When a hand-turned worm tilts a welding positioner's head, it takes 5 kN of thrust, and one part (300 a year) must hold worm and head trunnion together, so that this force doesn't twist the 5 mm side plate behind them. The worm's axis runs 37 mm from the plate and 135.2 mm from the tilt axis, below it and rising at 16°; the worm is 45 mm across, needs 93 mm between faces with its thrust bearings, and its shaft turns in greased bushes, 25 mm outside and 25 mm long, beyond both faces. Round the tilt axis sit a 60 mm bush, 12 mm long, and the last 4 mm of a pivot housing's 60 mm spigot, with four M6 threads on an 84 mm circle, at 45° to the horizontal; an M20 × 1.5 stop screw enters 80 mm from that axis toward the worm, and a toothed sector of 119 mm radius turns 23 mm from the plate.

If worm and trunnion share one stiff piece, the thrust closes within it and the plate only has to hold the tilting moment. The shape, two blocks on a broad web, suits a sand casting in GJS-600, and 300 a year pay for the pattern. It has 1.5° of draft, and 2.5 mm of stock on the back and on the blocks' faces.

The web is 20 mm thick, which leaves 3 mm to the sector, and ends in an eye of 54 mm radius round the trunnion. The heads of the eye's screws are sunk 7 mm, so the sector passes them. A milled bay clears the worm by 1.5 mm and leaves 13 mm of web behind it.

The blocks are 25 mm thick. One takes the whole thrust: 5 kN × 24 mm = 120 N m at its root, over 4.5 cm³, is 27 MPa. Four M10 threads, 16 mm deep, hold the bracket to the plate.

The model, in OpenSCAD:

```openscad
// Worm bracket. Carries the worm and, close beside the sector, the trunnion: the worm's 5 kN of thrust stay within it, and don't twist the side plate
// z runs up the worm's axis, from midway between the blocks; the plate lies at x = 37, and the tilt axis runs along x at y = -135.2.

$fn = 96;
eps = 0.01;

M10_PITCH = 1.5;
M6_CLEAR = 6.6;
DRAFT = 1.5;
CAST_STOCK = 2.5;
SIDE_X = 240;
PIVOT_SPIGOT_D = 60;
PIVOT_PCD = 84;
OIL_HOLE_D = 5;
WORM_M = 2.5;
SECTOR_TEETH = 92;
WORM_D = 40;
WORM_X = 203;
WORM_SLOPE = 16;
WORM_LEAD_ANGLE = asin(WORM_M / WORM_D);
WORM_LEAD = PI * WORM_M / cos(WORM_LEAD_ANGLE);
SECTOR_R = SECTOR_TEETH * WORM_LEAD / (2 * PI);
WORM_CENTRES = SECTOR_R + WORM_D / 2;
WORM_TIP_D = WORM_D + 2 * WORM_M;
STOP_R = 80;
STOP_THREAD = 20;
SHAFT_BUSH_D = 25;
NIPPLE_X = 5;
BLOCK_H = 42;
BLOCK_NOSE = 18;
BLOCK_BACK = SIDE_X - WORM_X;
BLOCK_AT = 59;
BLOCK_CHAMFER = 5;
BLOCK_T = 25;
BLOCK_SCREW_PITCH = 24;
BLOCK_THREAD_L = 16;
WEB_T = 20;
WEB_EYE_R = 54;
WEB_SPREAD = 12;
WEB_FILLET = 4;
STOP_Y = STOP_R - WORM_CENTRES;
// milled for the worm
BAY_L = 2 * BLOCK_AT - BLOCK_T;
BAY_W = 76;
BAY_R = 11;
BAY_FLOOR = WORM_TIP_D / 2 + 1.5;
EYE_BUSH_L = 12;
EYE_SINK_D = 11;
EYE_SINK = 7;

function polar(r, angle) = [r * cos(angle), r * sin(angle)];

function circle_of(pcd, count, start = 0) =
    [for (k = [0 : count - 1]) polar(pcd / 2, start + 360 * k / count)];

function corners(dx, dy) = [for (i = [-1, 1], j = [-1, 1]) [i * dx / 2, j * dy / 2]];

eye = [-WORM_CENTRES, 0];
EYE_SCREWS = [for (p = circle_of(PIVOT_PCD, 4, 45 - WORM_SLOPE)) eye + p];  // the pivot housing's, in the worm bracket

// Puts (y, z) drawings at x; they extrude toward +x.
module at_x(x) translate([x, 0, 0]) rotate([90, 0, 90]) children();

// Puts (x, z) drawings at y; they extrude toward -y.
module at_y(y) translate([0, y, 0]) rotate([90, 0, 0]) children();

module drill(d, depth, spots = [[0, 0]])
    for (p = spots)
        translate([p.x, p.y, depth > 0 ? -eps : depth])
            cylinder(d = d, h = abs(depth) + eps);

// Blind threads, with the core hole three pitches deeper.
module tap(d, pitch, depth, spots) {
    drill(d, depth, spots);
    drill(d - pitch, depth + sign(depth) * 3 * pitch, spots);
}

// Slice of the drafted web at x: round the pivot, and spreading past the blocks.
module web_slice(x) {
    r = WEB_EYE_R - (BLOCK_BACK + CAST_STOCK - x) * tan(DRAFT);
    end = BLOCK_AT + BLOCK_T;
    y = -WORM_CENTRES - r / sin(WEB_SPREAD) + end / tan(WEB_SPREAD);
    at_x(x) linear_extrude(eps) polygon([
        [BLOCK_H, end],
        [y, end],
        for (a = [90 + WEB_SPREAD : 2 : 270 - WEB_SPREAD]) eye + polar(r, a),
        [y, -end],
        [BLOCK_H, -end]
    ]);
}

// Blocks and web seen along the worm, in (x, y).
module side_profile() {
    nose = BLOCK_H / 2 - BLOCK_NOSE * tan(DRAFT);
    back = BLOCK_H / 2 + BLOCK_BACK * tan(DRAFT);
    side = [
        [-BLOCK_NOSE, nose - BLOCK_CHAMFER],
        [-BLOCK_NOSE + BLOCK_CHAMFER * cos(DRAFT), nose + BLOCK_CHAMFER * sin(DRAFT)],
        [BLOCK_BACK, back]
    ];
    offset(r = -WEB_FILLET) offset(delta = WEB_FILLET) {
        polygon([each side, for (i = [2 : -1 : 0]) [side[i].x, -side[i].y]]);
        translate([BLOCK_BACK - WEB_T, -2 * WORM_CENTRES])
            square([WEB_T, 2 * WORM_CENTRES]);
    }
}

// Bearing blocks, still joined across the bay, on a web that reaches round the pivot.
module worm_bracket_body()
    intersection() {
        linear_extrude(2 * BLOCK_AT + BLOCK_T, center = true) side_profile();
        hull() {
            web_slice(BLOCK_BACK + CAST_STOCK);
            web_slice(-2 * BLOCK_NOSE);
        }
    }

module worm_bay() {
    depth = BAY_FLOOR + BLOCK_NOSE + 1;
    at_x(BAY_FLOOR) hull()
        for (p = corners(BAY_W - 2 * BAY_R, BAY_L - 2 * BAY_R))
            translate(p) rotate_extrude() hull() {
                translate([0, -depth]) square([BAY_R, 1]);
                translate([0, -WEB_FILLET]) square([1, WEB_FILLET]);
                translate([BAY_R - WEB_FILLET, -WEB_FILLET]) circle(WEB_FILLET);
            }
}

difference() {
    worm_bracket_body();
    worm_bay();
    cylinder(d = SHAFT_BUSH_D, h = 4 * BLOCK_AT, center = true);
    at_x(BLOCK_BACK) {
        tap(10, M10_PITCH, -BLOCK_THREAD_L, corners(BLOCK_SCREW_PITCH, 2 * BLOCK_AT));
        drill(STOP_THREAD, -WEB_T - eps, [[STOP_Y, 0]]);
        drill(PIVOT_SPIGOT_D, -WEB_T - eps, [eye]);  // for its bush and the pivot housing's spigot
        drill(M6_CLEAR, -WEB_T - eps, EYE_SCREWS);
    }
    at_x(BLOCK_BACK - WEB_T) drill(EYE_SINK_D, EYE_SINK, EYE_SCREWS);
    at_y(-WORM_CENTRES) drill(OIL_HOLE_D, WEB_EYE_R, [[BLOCK_BACK - WEB_T + EYE_BUSH_L / 2, 0]]);
    at_y(0) drill(6, -BLOCK_H, [[NIPPLE_X, -BLOCK_AT], [NIPPLE_X, BLOCK_AT]]);  // grease nipples
}
```
